Behind the head of a beading machine, gears and gearmotor need a cover that two people can lift off.

x runs back from the head's rear face; heights are above the deck.
- The cabinet is 460 mm wide and ends at x = 918. The head is 150 mm wide and 562 mm high.
- The cabinet's side sheets end at deck height up to x = 167, and 30 mm higher behind that.
- M5 screws on both sides: at x = 89, 9 mm high; at x = 294, 556 and 818, 39 mm high.
- The gear case inside is 252 mm wide up to 425 mm, narrowing to 90 mm at 549 mm.
- The motor's fan, at the rear, blows air forward; it must get out near x = 418, 190 mm high, where no finger may get in.
- Two bridge handles, with M6 screws 112 mm apart.
- A separate plate of 3.2 kg, welded into the hood, closes the rear.
- 60 a year; dusty workshop.

One sheet of 2 mm DC01, folded four times, makes both walls, two sloping shoulders and the top. It has no seam along its 918 mm, the folds stiffen it, and laser and press brake need no dedicated tools.

The section follows its neighbours. It is 460 mm wide like the cabinet up to 440 mm, then slopes in to the head's 150 mm at 562 mm, so it ends flush with both. Over the gear case 11 mm stay free.

The sheet comes to about 19.5 kg, and with the rear plate to about 23 kg, a load for two people. The holes for the handles are in the side walls, one pair on each, at x = 464 and 576. That centres the handles on x = 520, about where hood and rear plate balance. At the middle of the hood's length, x = 459, they would be some 61 mm too far forward, and the rear end would drop when the hood is lifted.

The lower edge steps up by 30 mm at x = 167, to meet the cabinet's side sheets edge to edge. The screw holes are 6 mm for M5, which gives the long sheet some play.

Thirty slots of 80 x 6 mm in the far wall let the motor's air out through about 140 cm². At 6 mm wide they keep fingers out.

The model, in FreeCAD:

```python
"""Hood. Origin on the deck, at the hood's front edge."""

import math
import FreeCAD as App
import Part
from FreeCAD import Vector

BASE_L, BASE_W = 1200, 460
TUBE = 30
Z_DECK = 555
SHEET = 2
Y_FACE = BASE_W / 2
Z_KERB = Z_DECK + TUBE
VENT_L, VENT_W, VENT_PITCH = 80, 6, 16
Z_TOP, Z_CREASE = 1117, 995
HOOD_X = 282
HOOD_R = 4
HOOD_STEP_X = 449
HOOD_STEP_R = 8
HOOD_SCREW_UP, HOOD_SCREW_HOLE = 9, 6
HOOD_SCREWS = [(371, Z_DECK + HOOD_SCREW_UP)] + [(576 + 262 * k, Z_KERB + HOOD_SCREW_UP) for k in range(3)]
HANDLE_X = 802  # where the hood balances with its rear plate
HANDLE_Z = 933
HANDLE_PITCH = 112
X_AIR_OUTLET, AIR_OUTLET = 700, (3, 10)  # slots in the far side let the gearmotor's cooling air out
Z_LOW = 898
HEAD_W = 150
Y_SIDE = HEAD_W / 2
MODULE = 6
WHEEL_TEETH = 34
PINION_TEETH = 17
Z_MOTOR = Z_LOW - MODULE * (WHEEL_TEETH + PINION_TEETH) / 2
CLEAR = {3: 3.4, 4: 4.5, 5: 5.5, 6: 6.6, 8: 9, 10: 11, 12: 13.5, 16: 17.5}
PX = Vector(1, 0, 0)
PY = Vector(0, 1, 0)


def prism(points, length, radius):
    """A solid along x through the (y, z) points, its upper edges rounded."""
    corners = [Vector(0, y, z) for y, z in points]
    solid = Part.Face(Part.makePolygon(corners + corners[:1])).extrude(PX * length)
    edges = [e for e in solid.Edges if e.BoundBox.XLength > 1 and e.CenterOfMass.z > 1]
    return solid.makeFillet(radius, edges)


def drill(places, way, diameter, depth):
    """Cutters for holes that start at the places and run the given way."""
    return [Part.makeCylinder(diameter / 2, depth, at, way) for at in places]


def vents(columns, rows, centre, depth):
    """Cutters for a grid of air slots, from the centre's plane towards -y."""
    r = VENT_W / 2
    a = VENT_L / 2 - r
    slot = Part.Wire([
        Part.LineSegment(Vector(-a, 0, -r), Vector(a, 0, -r)).toShape(),
        Part.Arc(Vector(a, 0, -r), Vector(a + r, 0, 0), Vector(a, 0, r)).toShape(),
        Part.LineSegment(Vector(a, 0, r), Vector(-a, 0, r)).toShape(),
        Part.Arc(Vector(-a, 0, r), Vector(-a - r, 0, 0), Vector(-a, 0, -r)).toShape(),
    ])
    cutter = Part.Face(slot).extrude(PY * -depth)
    return [
        cutter.translated(centre + Vector((i - (columns - 1) / 2) * (VENT_L + 20), 0, (j - (rows - 1) / 2) * VENT_PITCH))
        for i in range(columns)
        for j in range(rows)
    ]


def hood_corners(inset, bottom):
    """The hood's section, anticlockwise, that far inside its outer face."""
    slope = math.atan2(Z_TOP - Z_CREASE, Y_FACE - Y_SIDE)
    crease = (Y_FACE - inset, Z_CREASE - inset * math.tan((math.pi / 2 - slope) / 2))
    ridge = (Y_SIDE - inset * math.tan(slope / 2), Z_TOP - inset)
    half = [(Y_FACE - inset, bottom), crease, ridge]
    return [(y, z - Z_DECK) for y, z in half + [(-y, z) for y, z in half[::-1]]]


length, step = BASE_L - HOOD_X, HOOD_STEP_X - HOOD_X
part = prism(hood_corners(0, Z_DECK), length, HOOD_R + SHEET)
part = part.cut(prism(hood_corners(SHEET, Z_DECK), length, HOOD_R))

kerb = Part.makeBox(length - step, BASE_W, TUBE, Vector(step, -Y_FACE, 0))
corner = [e for e in kerb.Edges if abs(e.CenterOfMass.x - step) < 0.01 and abs(e.CenterOfMass.z - TUBE) < 0.01]
part = part.cut(kerb.makeFillet(HOOD_STEP_R, corner))

holes = drill([Vector(x - HOOD_X, -Y_FACE, z - Z_DECK) for x, z in HOOD_SCREWS], PY, HOOD_SCREW_HOLE, BASE_W)
holes += drill([Vector(HANDLE_X - HOOD_X + s * HANDLE_PITCH / 2, -Y_FACE, HANDLE_Z - Z_DECK) for s in (-1, 1)], PY, CLEAR[6], BASE_W)
holes += vents(*AIR_OUTLET, Vector(X_AIR_OUTLET - HOOD_X, Y_FACE, Z_MOTOR - Z_DECK), SHEET)
part = part.cut(holes)

result = part
Part.show(result)
```
